Needed: 2.5 million disposable tips a year for a 1 to 10 mL hand pipette, sterile and cheap.

- Pipette nose: 15.4 mm across its end, widening 0.1 mm per mm, entering 20 mm. Seal at 45 N or less, then eject at 35 N or less. The ejector sleeve is 20 mm outside.
- Readable every 0.5 mL from 1 mL. At 10 mL, liquid stays 20 mm below the nose.
- Reaches 140 mm deep through a 25 mm neck.
- Hangs upright in a plate. From the plate's top face: hole 17.8 mm, narrowing to 17.3 mm at 0.5 mm down, then widening; floor 139.9 mm down; lid 24 mm up. It must drop in and lift out freely.
- Neighbouring holes are 22 mm apart; leave 1.5 mm between tips.
- While hanging it takes a 111 N push from the nose, briefly, and the plate sinks 0.8 mm.
- Radiation, 121 °C steam.

Medical PP, injection moulded, suits a clean, single-use part in millions. The tip is 160 mm long and hangs 137 mm into the rack, 2.9 mm off the floor. Its wall is mostly 0.8 mm. With a barrel growing from 12 to 16.9 mm, 10 mL stands 32 mm below the nose.

One ring seals, 2.5 mm below the mouth. It is 0.04 mm tight on diameter, which works out at about 29 N to seat and 19 N to eject. A lower ring steadies the nose, and a ledge 2 mm past its seat stops an overdriven one.

Six collar ribs rest on the plate. Tapered to 1.18 mm wide, they overlap the hole by 0.86 mm each: 111 N / 6.1 mm² = 18 MPa. They end under a plain band, so the sealing ring stretches evenly.

Nothing outside narrows toward the mouth, not even at the 0.04 mm graduation steps, so the part pulls straight from its cavity. The shallow rings strip off the core.

The model, in CadQuery:

```python
"""Tip. Heights are from its orifice; the plate's top face is at 137 mm."""

from math import pi, radians, tan
import cadquery as cq

RIB_DRAFT = 0.5
TIP_L, END_D, KNEE_Z, KNEE_D = 160, 3, 32, 12
TIP_WALL, ORIFICE_D = 0.8, 1.8
BARREL_TAPER, SOCKET_TAPER = 0.047, 0.1  # on the diameter
COLLAR_H, COLLAR_D, BAND_H = 23, 20, 4.5
RIBS, RIB_T = 6, 1.5
MOUTH_D, MOUTH_H = 18.4, 1.5  # flared entry
NOSE_D, NOSE_DEPTH = 15.4, 20  # end and seat of a 10 mL pipette's cone, tapered like the socket
LEDGE_D, LEDGE_RUN = 14.8, 24  # ledge that stops an overdriven cone, and its run-out into the barrel
LEDGE_GAP = 2  # under the seated cone, so that it wedges in the sealing ring before it can bottom
RING_R = 1.5  # section of both rings in the socket
SEAL_DEPTH, SEAL_PRESS = 2.5, 0.04  # sealing ring, in the even wall of the band above the ribs
STEADY_DEPTH, STEADY_PLAY = 17, 0.03  # ring that keeps the tip from rocking on the cone
MARKS_ML = [half / 2 for half in range(2, 21)]  # graduation from 1 to 10 mL
MARK_H, MARK_RUN, MARK_ARC = 0.04, 2, 25  # a tick is a step toward the orifice that fades upward into the taper: no undercut
HANG = TIP_L - COLLAR_H
BAND_Z, BAND_R = TIP_L - BAND_H, COLLAR_D / 2 - BAND_H * tan(radians(RIB_DRAFT))


def outer_r(z):
    """The tip's outside radius at height z: end cone, barrel, socket."""
    cone = END_D + (KNEE_D - END_D) * min(z / KNEE_Z, 1)
    return (cone + BARREL_TAPER * max(min(z, HANG) - KNEE_Z, 0) + SOCKET_TAPER * max(z - HANG, 0)) / 2


def bore_r(z):
    """The inside radius from the knee up."""
    return outer_r(z) - TIP_WALL


def level(ml):
    """The height at which the tip holds so many millilitres."""
    r0, r1 = ORIFICE_D / 2, bore_r(KNEE_Z)
    over_knee = 1000 * ml - pi * KNEE_Z * (r0**2 + r0 * r1 + r1**2) / 3
    rate = BARREL_TAPER / 2 if over_knee > 0 else (r1 - r0) / KNEE_Z
    return KNEE_Z + ((r1**3 + 3 * rate * over_knee / pi) ** (1 / 3) - r1) / rate


def tip_bore():
    """The passage from orifice to mouth, with the ledge and the two rings that the pipette's cone meets."""
    ledge = TIP_L - NOSE_DEPTH - LEDGE_GAP
    bore = (
        cq.Workplane("XZ")
        .polyline([(0, 0), (ORIFICE_D / 2, 0), *[(bore_r(z), z) for z in (KNEE_Z, ledge - LEDGE_RUN)], (LEDGE_D / 2, ledge),
                   *[(bore_r(z), z) for z in (ledge, TIP_L - MOUTH_H)], (MOUTH_D / 2, TIP_L), (0, TIP_L)])
        .close()
        .revolve(360, (0, 0), (0, 1))
    )
    for depth, fit in ((SEAL_DEPTH, -SEAL_PRESS), (STEADY_DEPTH, STEADY_PLAY)):
        ring = (
            cq.Workplane("XZ")
            .moveTo((NOSE_D + SOCKET_TAPER * (NOSE_DEPTH - depth) + fit) / 2 + RING_R, TIP_L - depth)
            .circle(RING_R)
            .revolve(360, (0, 0), (0, 1))
        )
        bore = bore.cut(ring)
    return bore


# End cone, barrel, socket and the band that the ejector pushes on
tip = (
    cq.Workplane("XZ")
    .polyline([(0, 0), *[(outer_r(z), z) for z in (0, KNEE_Z, HANG, BAND_Z)],
               (BAND_R, BAND_Z), (COLLAR_D / 2, TIP_L), (0, TIP_L)])
    .close()
    .revolve(360, (0, 0), (0, 1))
)

# Collar ribs, whose square ends stand on the plate
ribs = (
    cq.Workplane("XY", origin=(0, 0, BAND_Z))
    .polarArray(BAND_R - 0.04 - COLLAR_D / 8, 0, 360, RIBS)
    .rect(COLLAR_D / 4, RIB_T)
    .extrude(HANG - BAND_Z, taper=RIB_DRAFT)
)
tip = tip.union(ribs)

# Graduation: long ticks at whole millilitres, short ones between
for marks, arc in ((MARKS_ML[::2], 2 * MARK_ARC), (MARKS_ML[1::2], MARK_ARC)):
    ticks = (
        cq.Workplane("XZ")
        .pushPoints([(outer_r(level(ml)) + MARK_H - TIP_WALL / 4, level(ml) + MARK_RUN / 2) for ml in marks])
        .rect(TIP_WALL / 2, MARK_RUN)
        .revolve(arc, (0, 0), (0, 1))
        .rotate((0, 0, 0), (0, 0, 1), 90 - arc / 2)
    )
    tip = tip.union(ticks)

result = tip.cut(tip_bore())
```
